A servo motor reads its angle from a small magnet turning in front of a sensor chip, and this part holds that magnet on the shaft. The shaft's tail is 7.98 mm in diameter, with a flat 0.5 deep along its last 5 mm. Measured from the tail's end, a fixed bracket face lies 5.5 mm back and the chip's face 4.5 mm ahead. The magnet is a disc 6 mm across and 2.5 thick, magnetised across its diameter, and must run centred with 1 mm of air to the chip. Posts leave a 28 mm circle free. It turns at 3000 rpm, warm, and must never slip. Volume is 20,000 a year.

Steel round the magnet would short-circuit its field, so the hub is brass, which also turns quickly from bar. It is 15 mm across and 8.5 long, which puts the magnet's face 3.5 mm past the shaft's end and 1 mm from the chip, and leaves 0.5 mm to the bracket.

An 8 mm bore fits the tail with 0.02 mm of play. It is 5 mm deep, so its floor stops against the shaft's end and sets the air gap without a gauge. A 1 mm web separates it from the magnet's pocket, 6.05 mm across and 2.5 deep, where the magnet is glued flush.

One M3 set screw bears on the flat, 2.5 mm from the hub's mouth, so the hub can't turn on the shaft. Thread locker keeps the screw from working loose as the motor shakes and warms. The 3.5 mm wall gives the screw its thread, and a 4 mm screw ends level with the outside.

The part in FreeCAD (millimetres):

```python
"""Encoder hub. Z runs along the shaft toward the chip, from the motor's flange face; the shaft's tail ends at z = 105.5."""

import FreeCAD as App
import Part
from FreeCAD import Vector

TAIL_END = 105.5
HUB_D, HUB_BORE, HUB_AT, HUB_END, SET_SCREW_AT = 15, 8, 100.5, 109, 103
TARGET_D, TARGET_T = 6, 2.5


def half_section(points):
    """The face, given as (radius, z), that is revolved about Z."""
    corners = [Vector(x, 0, z) for x, z in points]
    return Part.Face(Part.makePolygon(corners + corners[:1]))


r, seat = HUB_D / 2, TARGET_D / 2 + 0.025
hub = half_section([(0, TAIL_END), (HUB_BORE / 2, TAIL_END), (HUB_BORE / 2, HUB_AT + 0.3), (HUB_BORE / 2 + 0.3, HUB_AT), (r - 0.3, HUB_AT), (r, HUB_AT + 0.3),
                    (r, HUB_END - 0.3), (r - 0.3, HUB_END), (seat, HUB_END), (seat, HUB_END - TARGET_T), (0, HUB_END - TARGET_T)]).revolve(Vector(0, 0, 0), Vector(0, 0, 1), 360)
hub = hub.cut(Part.makeCylinder(1.5, r + 1, Vector(0, 0, SET_SCREW_AT), Vector(0, 1, 0)))

result = hub
Part.show(result)
```
